- Design the end stop's seat for a sliding leg section on a couch. It sits on the end of a box-section beam and carries a rubber buffer.
- Datum: the beam's centre line and lower face. The beam is 30 mm wide and 60 mm high.
- The buffer is 30 mm across and has an M8 stud 10 mm long. Its centre is 35 mm to one side and 60 mm up, and it points back along the beam.
- The sliding section's cross members pass 83 mm above the datum. A damper runs past 71 mm to the same side as the buffer.
- Load: 981 N steadily on the buffer, away from the beam's end; reckon with double for a knock.
- 400 a year, indoors.

The buffer stands beside the beam and not behind it, so the seat must overhang the beam's side. One flat plate can do that and close the open tube as well.

The stud sets the thickness: 10 mm of M8 thread needs 12 mm of plate, tapped directly, with no nut to reach behind. Strength then follows. From the tube's side to the buffer's centre is 20 mm, so 2 kN bends the plate with 40 N m. The beam's side ends level with the buffer's centre, so the plate's full height does not share this. Spreading at 45°, the load reaches only 20 mm of backed height, and there it makes about 83 MPa, under a quarter of the 355 MPa at which S355 yields.

The outline is 67 × 77 mm. It ends 2 mm outside the buffer's rim, which leaves 19 mm to the damper, and its top stays 6 mm under the passing cross members. The plate is laser cut from S355, tapped, tumbled, welded to the beam and powder coated with the frame, with the thread plugged against the powder.

CAD program (CadQuery, mm):

```python
"""Backbone cap: the buffer's seat on the beam's end.

X runs across the beam from its centre line, and Y runs up. The beam's lower face is at y = -70.
"""

import cadquery as cq

DEEP_TUBE = (30, 60, 3)
YOKE_TUBE = (40, 30, 3)
LOWER_Z = -10
YOKE_Z = -85
YOKE_TOP = YOKE_Z + YOKE_TUBE[1] / 2
STOP_T = 12
BUFFER = (30, 20)
BUFFER_AT = (-35, -10)
ROLLER_D = 40
RAIL_T = 3
RAIL_TOP = LOWER_Z + ROLLER_D / 2 + RAIL_T

edge = DEEP_TUBE[0] / 2
x0 = BUFFER_AT[0] - BUFFER[0] / 2 - 2
y1 = RAIL_TOP - 6

result = (
    cq.Workplane("XY")
    .moveTo((x0 + edge) / 2, (YOKE_TOP + y1) / 2)
    .rect(edge - x0, y1 - YOKE_TOP)
    .extrude(STOP_T / 2, both=True)
    .edges("|Z")
    .fillet(3)
    .faces(">Z")
    .workplane(origin=(0, 0, 0))
    .pushPoints([BUFFER_AT])
    .hole(8)
)
```
